A motor controller sits in the top of a drone's boom. A removable lid must complete the boom's surface and let cooling air in; a rotor draws the air out underneath.

- Datum: x from the controller's middle, y from the boom's centre plane, z up from the floor.
- Boom here: 56 mm wide, z 324 to 383, a superellipse of exponent 2.9.
- Opening: x ±45, everything above z 370.
- The controller is 72 x 26 mm, its top at z 375. It loses about 50 W in hover.
- M3 threads at x 0, y ±18, mouths at z 362, on a metal seat fixed to the boom's tube. The boom skin moves up to 1 mm each way along x as it warms.
- The controller is potted, so rain may enter.
- Removed for service with one hex key.
- Yearly quantity: 200.

The lid has to match a curved boom, carry two posts and be slotted. Printed PA12 does all this in one piece, without a tool.

The outer face is the boom's own surface, so the lid lies flush, with a 2 mm wall. It is 88 mm long in a 90 mm opening. The 1 mm at each end is needed because the lid is fixed to the tube while the skin moves. At the sides 0.5 mm is enough.

Two posts, 9 mm across, reach down to the metal seat, so the screws don't load the skin. Each has a 3.3 mm hole, with a 6.2 mm counterbore that sinks the M3 head to 4 mm above the seat.

Eight slots, 28 x 3 mm, lie above the controller and open about 650 mm². Air passes through some 5 mm of space over the case. Cooling in hover is to be tested.

The part in CadQuery (millimetres):

```python
"""Front controller cover. The controller's middle is at x = 690 here; y and z are as in the brief."""

import math
import cadquery as cq

CUTTER_R = 1.5  # corner left in routed notches
HATCH_GAP = 0.5
BOOM_NOSE = 45
BOOM_FULL = 2.9
BOOM = [(438, 22, 312, 357), (550, 28, 313, 375), (700, 28, 324, 383), (850, 28, 326, 379), (1100, 28, 321, 376), (1280, 28, 297, 369), (1420, 28, 264, 357), (1500, 28, 265, 351), (1610, 27, 275, 344), (1750, 25, 272, 334), (1980, 22, 263, 320)]
TUBE_D = 28
TUBE_Z = 346
ESC_AT = 690
ESC_SEAT, ESC_SCREW_Y, ESC_SCREW_Z, ESC_OPENING, ESC_SILL = TUBE_D / 2 + 2, 18, 4, 90, 370
GROWTH = 2


def blend(rows, count):
    """Rows at even steps, on curves that pass through the given ones and never overshoot them."""
    steps = [math.hypot(b[0] - a[0], max(abs(v - u) for u, v in zip(a[1:], b[1:]))) for a, b in zip(rows, rows[1:])]
    rates = [[(v - u) / h for u, v in zip(a, b)] for a, b, h in zip(rows, rows[1:], steps)]
    slopes = [rates[0], *([2 * p * q / (p + q) if p * q > 0 else 0 for p, q in zip(a, b)] for a, b in zip(rates, rates[1:])), rates[-1]]
    out = []
    for i in range(count):
        s, k = i * sum(steps) / (count - 1), 0
        while k < len(steps) - 1 and s > steps[k]:
            s, k = s - steps[k], k + 1
        t, h = s / steps[k], steps[k]
        out.append(tuple((1 + 2 * t) * (1 - t) ** 2 * a + t * (1 - t) ** 2 * h * p + t * t * (3 - 2 * t) * b + t * t * (t - 1) * h * q for a, b, p, q in zip(rows[k], rows[k + 1], slopes[k], slopes[k + 1])))
    return out


def arch(x, y0, y1, high, full, lean=0.03):
    """Half a full oval across X, from y1 over its crown to y0; its sides lean in for draft."""
    y, half, lean = (y0 + y1) / 2, (y1 - y0) / 2, lean * abs(high)
    turns = [k * math.pi / 400 for k in range(401)]
    rise = [abs(math.sin(t)) ** (2 / full) if 0 < k < 400 else 0 for k, t in enumerate(turns)]
    fine = [cq.Vector(x, y + (half - lean * r) * math.copysign(abs(math.cos(t)) ** (2 / full), math.cos(t)), high * r) for t, r in zip(turns, rise)]
    run = [0]
    for a, b in zip(fine, fine[1:]):
        run.append(run[-1] + (b - a).Length)
    points = [fine[0]]
    for k in range(1, 12):
        s = run[-1] * k / 12
        i = sum(r <= s for r in run) - 1
        points.append(fine[i] + (fine[i + 1] - fine[i]) * ((s - run[i]) / (run[i + 1] - run[i])))
    points.append(fine[-1])
    ways = [cq.Vector(0, -lean, way * high).normalized() * (run[-1] / 12) for way in (1, -1)]
    return cq.Edge.makeSpline(points, tangents=ways, parameters=list(range(13)), scale=False)


def hull_rows(rows, nose, wall, count):
    """Rows (x, y0, y1, z0, z1) with a domed nose, drawn in by the wall."""
    x, y0, y1, z0, z1 = rows[0]
    y, half = (y0 + y1) / 2, (y1 - y0) / 2
    rows = [(x + nose * (1 - math.sqrt(1 - f * f)), y - half * f, y + half * f, z0 * f, z1 * f) for f in (0.12, 0.25, 0.4, 0.55, 0.7, 0.82, 0.9, 0.96)] + rows[1:]
    rows, out = blend(rows, count), []
    for k, r in enumerate(rows):
        a, b = rows[max(k - 1, 0)], rows[min(k + 1, count - 1)]
        slopes = [math.atan2(b[i] - a[i], b[0] - a[0]) * (-1) ** i for i in range(1, 5)]
        lean = sum(slopes) / 4 if k < count - 1 else 0
        out.append((r[0] + wall * math.sin(lean), *(r[i] - (-1) ** i * wall * (1 - math.sin(lean) * math.sin(s)) / math.cos(s) for i, s in enumerate(slopes, 1))))
    return out


def hull(rows, full):
    """A smooth solid along X, parted at z = 0; full: how square it is above and below."""
    return cq.Solid.makeLoft([cq.Wire.assembleEdges([arch(x, y0, y1, z1, full), arch(x, y0, y1, z0, full)]) for x, y0, y1, z0, z1 in rows])


def boom_body(wall=0):
    """Drawn lying on its side, where y is the height, then stood upright."""
    lying = hull(hull_rows([(x, low, top, -w, w) for x, w, low, top in BOOM], BOOM_NOSE, wall, 70), BOOM_FULL)
    return lying.rotate(cq.Vector(0, 0, 0), cq.Vector(1, 0, 0), 90)


def posts(z, d, length):
    """A round post over each screw."""
    return (
        cq.Workplane("XY", origin=(ESC_AT, 0, z))
        .pushPoints([(0, -ESC_SCREW_Y), (0, ESC_SCREW_Y)])
        .circle(d / 2)
        .extrude(length)
    )


foot = TUBE_Z + ESC_SEAT
long, high = ESC_OPENING - GROWTH, 60 - 2 * HATCH_GAP

slots = (
    cq.Workplane("XY", origin=(ESC_AT, 0, ESC_SILL))
    .rarray(44, 6, 2, 4)
    .slot2D(28, 3)
    .extrude(60)
)

cover = (
    cq.Workplane("XY", origin=(ESC_AT, 0, ESC_SILL + 30))
    .box(long, 80, high)
    .edges("|Y")
    .fillet(CUTTER_R)
    .cut(cq.Workplane(obj=boom_body(2)))
    .union(posts(foot, 9, 60))
    .intersect(cq.Workplane(obj=boom_body()))
    .cut(slots)
    .cut(posts(foot, 3.3, 60))
    .cut(posts(foot + ESC_SCREW_Z, 6.2, 60))
)

result = cover
```
